In a pool robot, 240 litres of water a minute must pass from a filter's rear wall to an upright impeller with no leak on the way, under about 3 kPa of suction; 50,000 a year. From the impeller's axis and the flat top of the motor box beneath, the 64 mm impeller starts 47.5 mm up, a grille lies 79.5 up, the deck has a 74 mm hole, and posts for 2.9 mm screws end 39.5 up at 48 mm to each side. The filter wall stands 56.7 mm ahead, leans by 0.55°, and has slots over a width of 200 mm from 52 below the box's top to 36 above; a 4 mm foam frame, to be squeezed to 2.8, seals there, and behind the axis a dome on the box begins at 31.5 mm and rises 27. On the axis the pump's tower, 54 mm across, rises 30 mm from the box's top, and its neck, 21 mm across, ends 45 up.

One ABS moulding joins hood and duct, so the suction side has only two joints: the foam at the filter wall, and the hood's edge on the box. The flange there is 5 mm wide round a window of 202 x 96 mm and leans like the wall, which wedges the foam tight as the wall comes down.

The box's top serves as the hood's floor, so the hood is open below and its core pulls out that way. A slide forms the flat chamber behind the flange. The lowest wall is 56 mm high, 2.5 thick at its top and 1.8 at its foot. The water passes over its top edge, so the moulding leaves it free. On its own the wall would bend from its foot with 3 × 0.003 × (56 / 1.8)² = 8.7 MPa, which ABS bears.

A 3 mm bead of neutral-cure silicone seals the whole joint between hood and box. It is laid from outside once the duct is screwed down and before the box goes into the robot, while the lowest wall's edge can still be reached from below. Without it the joint would have gaps of 0.1 to 0.2 mm, and the lowest wall, taken as 2 mm thick with a modulus of 2200 MPa, would bow away from the box by up to 1.5 × 0.003 × 56⁴ / (2200 × 2³) = 2.5 mm, so the pump would draw water past the filter. The bead also holds the wall's top edge, against less than 0.1 N per millimetre. It needs about a day to cure before it meets water, and whoever takes the duct off must cut it and lay a new one.

A 7 mm radius leads the water into the duct. Its bore of about 67 mm leaves 1.5 mm at the impeller's tips. Outside it measures 71 mm, with 1.5 mm of room in the deck's hole, and it ends 1.5 mm under the grille.

CAD program (OpenSCAD, mm):

```openscad
/*
Pump duct. The impeller's axis stands at y = 84 and the box's top at z = 116.5; the
filter wall lies toward -y. The duct's rim ends under the grille, with room for what the
mouldings stray; on that side of the impeller a gap costs no suction.
*/

$fn = 180;
eps = 0.01;

WALL = 2.8;
BOX_WALL = 3.5;
DRAFT = 0.7;
SLOT_BACK = 25;
WELL_TOP = 172;
WELL_DRAFT = 0.55;
PUMP_Y = 84;
THROAT_R = 33.3;
GRILLE_Z = 196;
DUCT_Z = 156;
DUCT_EAR = 48;
DUCT_GAP = 1.5;
HOOD_X = 104;
HOOD_FRONT = 31;
HOOD_STEP = 43.2;
HOOD_FLOOR = 58;
HOOD_WALL = 2.2;
HOOD = [[HOOD_X, HOOD_FRONT, 0], [HOOD_X, HOOD_STEP, 0], [57, 68, 20], [57, 129, 45]];
HOOD_MOUTH = [101, 60.4, 156.2];  // half width, low, high
HOOD_FLANGE = 5;
HOOD_SEAL = 4;
HOOD_SQUEEZE = 1.2;
FLANGE_Z = 113;
DOME_Z = 140;
CLEAR = 3.2;  // for 2.9 mm thread-forming screws
RIM_CHAMFER = 0.8;

HOOD_RIM = FLANGE_Z + BOX_WALL + 0.1;  // a 3 mm bead of silicone, laid from outside, seals the hood to the box
DUCT_TOP = GRILLE_Z - DUCT_GAP;

function rect(x0, x1, y0, y1, r = 0) = [[x0, y0, r], [x1, y0, r], [x1, y1, r], [x0, y1, r]];

function mirrored(half) = [
    each half,
    for (i = [len(half) - 1 : -1 : 0]) [-half[i][0], half[i][1], half[i][2]]
];

function unit(v) = v / norm(v);

// One corner of an outline: a single point, or the points of its arc.
function corner(before, here, after, grow) =
    let (
        a = unit([here[0] - before[0], here[1] - before[1]]),
        b = unit([after[0] - here[0], after[1] - here[1]]),
        turn = atan2(a[0] * b[1] - a[1] * b[0], a * b),
        side = turn > 0 ? 1 : -1,
        at = [here[0], here[1]] + [a[1] + b[1], -a[0] - b[0]] * (grow / (1 + a * b)),
        r = len(here) > 2 && here[2] > 0 ? max(here[2] + side * grow, 0.3) : 0
    )
    r == 0 ? [at] :
    let (
        centre = at + unit(b - a) * (r / cos(turn / 2)),
        heading = atan2(a[1], a[0]),
        steps = ceil($fn * abs(turn) / 360)
    )
    [for (i = [0 : steps])
        let (t = heading + turn * i / steps)
        centre + side * r * [sin(t), -cos(t)]];

// Counterclockwise corners [x, y] or [x, y, radius], grown outward all round.
function outline(points, grow = 0) =
    let (n = len(points))
    [for (i = [0 : n - 1])
        each corner(points[(i + n - 1) % n], points[i], points[(i + 1) % n], grow)];

// An outline at z0, drawn to z1; it narrows on the way by the draft.
module prism(points, z0, z1, grow = 0, draft = DRAFT) {
    start = outline(points, grow);
    end = outline(points, grow - abs(z1 - z0) * tan(draft));
    bottom = z1 > z0 ? start : end;
    top = z1 > z0 ? end : start;
    n = len(start);
    polyhedron(
        points = [
            for (p = bottom) [p[0], p[1], min(z0, z1)],
            for (p = top) [p[0], p[1], max(z0, z1)]
        ],
        faces = [
            [for (i = [0 : n - 1]) i],
            [for (i = [2 * n - 1 : -1 : n]) i],
            for (i = [0 : n - 1])
                let (j = (i + 1) % n)
                each [[i, i + n, j + n], [i, j + n, j]]
        ],
        convexity = 6
    );
}

// A side view (y, z), drawn along x.
module across(points) {
    rotate([90, 0, 90])
        linear_extrude(400, center = true)
            polygon(outline(points));
}

// A front view (x, z), drawn along y.
module lengthwise(points, y0, y1, grow = 0, draft = 0) {
    rotate([90, 0, 0])
        prism(points, -y0, -y1, grow, draft);
}

// A half section (r, z), revolved about z.
module turned(points) {
    rotate_extrude()
        polygon(outline(points));
}

function slot_taper(z) = (WELL_TOP - z) * tan(WELL_DRAFT);

// The filter slot's rear wall, on which the stream presses the fine filter.
function slot_back(z) = SLOT_BACK - slot_taper(z);

// The flange leans like the filter slot's wall, so that the shell wedges the seal tight as it comes down.
function hood_face(z) = slot_back(z) + WALL + HOOD_SEAL - HOOD_SQUEEZE;

// The dome over the board.
module cover_room(depth) {
    prism(rect(-69, 69, 119, 188, 5), FLANGE_Z, DOME_Z + depth, depth, 1);
}

// The chamber behind the filter slot, and its way over the box's flange.
module hood_mouth() {
    difference() {
        lengthwise(rect(-HOOD_MOUTH[0], HOOD_MOUTH[0], HOOD_MOUTH[1], HOOD_MOUTH[2], 2),
                   HOOD_FRONT - 2, HOOD_STEP, 0, DRAFT);
        across(rect(HOOD_STEP - 2.5, HOOD_STEP + 1, -1, HOOD_RIM));
    }
}

// Round the pump's tower and up the duct; the end of the duct's section is given as points (r, z).
module hood_shape(depth, rim, end) {
    prism(mirrored(HOOD), rim, DUCT_Z + depth, depth - HOOD_WALL, 1);
    translate([0, PUMP_Y, 0])
        turned([
            [0, DUCT_Z - 1],
            [41.5, DUCT_Z - 1],
            [41.5, DUCT_Z + depth],
            [THROAT_R + 0.35 + depth, DUCT_Z + depth, 7 - depth],
            each end,
            [0, end[len(end) - 1][1]]
        ]);
}

module hood_shell() {
    r = THROAT_R + HOOD_WALL;
    lean = 0.35 / (DUCT_TOP - DUCT_Z - HOOD_WALL);
    hood_shape(HOOD_WALL, HOOD_RIM, [
        [r + RIM_CHAMFER * lean, DUCT_TOP - RIM_CHAMFER],
        [r - RIM_CHAMFER, DUCT_TOP]
    ]);
}

module hood_room() {
    intersection() {
        hood_shape(0, HOOD_RIM - eps, [[THROAT_R, DUCT_TOP], [THROAT_R, DUCT_TOP + 1]]);
        // reaches into the mouth above the rim
        across([
            [HOOD_STEP, 0], [200, 0], [200, 250],
            [HOOD_STEP - eps, 250], [HOOD_STEP - eps, HOOD_RIM], [HOOD_STEP, HOOD_RIM]
        ]);
    }
}

module flange() {
    half = HOOD_MOUTH[0] + HOOD_FLANGE;
    low = HOOD_MOUTH[1] - HOOD_FLANGE;
    high = HOOD_MOUTH[2] + HOOD_FLANGE;
    plate = rect(-half, half, HOOD_FRONT - 5, hood_face(HOOD_RIM) + 2.6);
    difference() {
        union() {
            for (z = [low, high])
                prism(plate, HOOD_RIM, z, draft = 0.5);
        }
        across([[0, 0], [hood_face(0), 0], [hood_face(200), 200], [0, 200]]);
    }
}

module duct() {
    difference() {
        union() {
            hood_shell();
            prism(rect(-HOOD_X, HOOD_X, HOOD_FRONT, HOOD_STEP), HOOD_RIM, HOOD_FLOOR);
            flange();
        }
        hood_room();
        hood_mouth();
        cover_room(BOX_WALL + 0.2);
        for (s = [1, -1])
            translate([s * DUCT_EAR, PUMP_Y, DUCT_Z - 1])
                cylinder(d = CLEAR, h = HOOD_WALL + 2);
    }
}

duct();
```
